- Holds a disposable mixer tube up against a glue manifold. Operators change the tube several times a day.
- Manifold, of aluminium: an M24 x 1.5 thread opens at its underside, 8.5 mm deep; the tube's seat lies 12 mm above that underside.
- Tube: a bell 22 mm across and 6 mm tall sits on the seat. Below it the tube is 15 mm across and hangs down 134 mm.
- The bell must be pressed on its seat before anything else touches.
- Glue pressure of 25 bar over the bell pushes down with up to 950 N.
- It should turn by hand, and with a 27 mm spanner when glue has stuck it.
- Epoxy and solvent.
- 60 a year.

The tube has to pass through, so this is a hollow screw with a 15.25 mm bore, slipped on from below. Its top face, 22 mm across, presses on the bell's shoulder all round.

When the bell is seated, the head still stands 2 mm under the manifold. All the tightening therefore goes into the bell, even if a tube is moulded slightly short. The thread is 5.5 mm long, with a relief under it so that it runs out cleanly.

The glue's 950 N goes from the top face straight into the thread, which has 4.5 mm at full depth. At the pitch diameter of 23 mm half of that length is metal, or 163 mm², so it shears at 6 MPa. The relief is the thinnest wall, 21.8 outside and 15.25 inside, but it lies below the thread and carries only the turning: 50 N m on the spanner gives 32 MPa. Aluminium 6061 would be strong enough for both, and light on the head. But bare aluminium that is turned in aluminium several times a day wears, and can seize and tear, and this thread is all that holds the tube against the glue. So the piece is of stainless steel 303, and weighs about 56 g instead of 19. Its thread is kept greased, with a grease free of silicone, which would keep the glue from sticking to the work. The manifold's thread is still the softer one, and must be looked at for wear.

The head is 30 mm across and 11 mm tall for fingers, with two flats 27 mm apart for the spanner. Its lower edge is bevelled. The piece is turned and threaded in two chuckings, then the flats are milled.

The model, in CadQuery:

```python
"""Mixer retainer, of stainless steel 303, as it hangs in use: z points up, and the manifold's underside lies at z = -24."""

import cadquery as cq

MANIFOLD_Z = (-24, 20)
MIXER_SEAT_Z = -12
RETAINER_THREAD = 24
RETAINER_HEAD = 30
RETAINER_FLATS = 27
MIXER_BELL = (22, 6)
MIXER_D = 15


def make_mixer_retainer():
    r, top, head = RETAINER_THREAD / 2, MIXER_SEAT_Z - MIXER_BELL[1], MANIFOLD_Z[0] - 2
    retainer = (
        cq.Workplane("XZ")
        .polyline([(0, top), (r - 1, top), (r, top - 1), (r, head + 2.5), (r - 1.1, head + 2.5), (r - 1.1, head), (RETAINER_HEAD / 2, head), (RETAINER_HEAD / 2, head - 8),
                   (RETAINER_HEAD / 2 - 3, head - 11), (0, head - 11)])
        .close()
        .revolve(360, (0, 0), (0, 1))
        .faces(">Z")
        .workplane(origin=(0, 0, top))
        .hole(MIXER_D + 0.25)
    )
    flats = cq.Workplane("XY").rect(RETAINER_FLATS, 2 * RETAINER_HEAD).extrude(2 * head)
    return retainer.intersect(flats)


result = make_mixer_retainer()
```
